Each of the two links of a wafer robot's arm hides a toothed belt of fixed length between fixed centres. A ball bearing, 15 x 35 x 11 mm, presses on the belt's back to tension it. Design the piece that carries this bearing and sets its position. It must shift the bearing's axis by up to 3 mm either way from the middle, be set with a hand tool from above, and then stay put.

Heights count from the belt's middle, where the bearing's middle also lies. The link has a boss 20 mm across whose top is at -11.5 mm, with an M5 thread 12 mm deep. The nearer of the two links' lids is at +19.5 mm.

At the drive's peak the belt pulls with 56 N m / 35 mm = 1600 N. It bends by about 29° over the bearing, which makes 2 x 1600 x sin 14.4° = 800 N. The arm works in clean air. 60 robots are built a year, each with one such piece in either link. That makes 120 pieces a year.

One screw can both hold the bearing and let it be adjusted if its hole is off centre. The 5.5 mm hole lies 3 mm beside the journal's axis, so turning the piece about the screw moves the bearing 3 mm either way.

I turn it from stainless 303 bar, which cuts freely and needs no coating on the bearing's seat. The flats and the hole are milled afterwards.

The foot, 19 mm across and 6 mm high, fills the space between boss and bearing and touches only the inner ring. The journal of 15.01 mm grips that ring. Above the bearing, two flats 13 mm apart and 4 mm high take a spanner while the screw is tightened. The top is at +10.5 mm, which leaves 9 mm under the lid for the screw's 5 mm head.

The hole leaves 1.75 mm of wall at its thinnest. At the foot the belt's force still gives only 800 x 5.5 / 275 mm³ = 16 N/mm².

The part in OpenSCAD (millimetres):

```openscad
// Idler eccentric. Turned about its screw with a spanner, it presses a bearing on the belt's back. The belt's middle is z = 0

$fn = 96;

IDLER_THROW = 3;
IDLER_FOOT = 6;
IDLER_FLATS = 5;
TIGHT = 0.01;
LEAD_IN = 0.5;
CLEARANCE = 5.5;  // M5
eps = 0.01;

// 6202 bearing
journal = 15;
width = 11;

foot = -width / 2 - IDLER_FOOT;
end = width / 2 + IDLER_FLATS;
foot_d = 19;
across_flats = 13;

// A stepped shaft with a chamfer at each end.
module shaft() {
    r_foot = foot_d / 2;
    r_journal = (journal + TIGHT) / 2;
    rotate_extrude()
        polygon([
            [0, foot],
            [r_foot - LEAD_IN, foot],
            [r_foot, foot + LEAD_IN],
            [r_foot, -width / 2],
            [r_journal, -width / 2],
            [r_journal, end - LEAD_IN],
            [r_journal - LEAD_IN, end],
            [0, end]
        ]);
}

module spanner_flats() {
    z = width / 2 + 1;
    for (side = [0, 1])
        mirror([0, side, 0])
            translate([-journal / 2, across_flats / 2, z])
                cube([journal, 4, end - z + eps]);
}

difference() {
    shaft();
    spanner_flats();
    translate([IDLER_THROW, 0, foot - eps])
        cylinder(d = CLEARANCE, h = end - foot + 2 * eps);
}
```
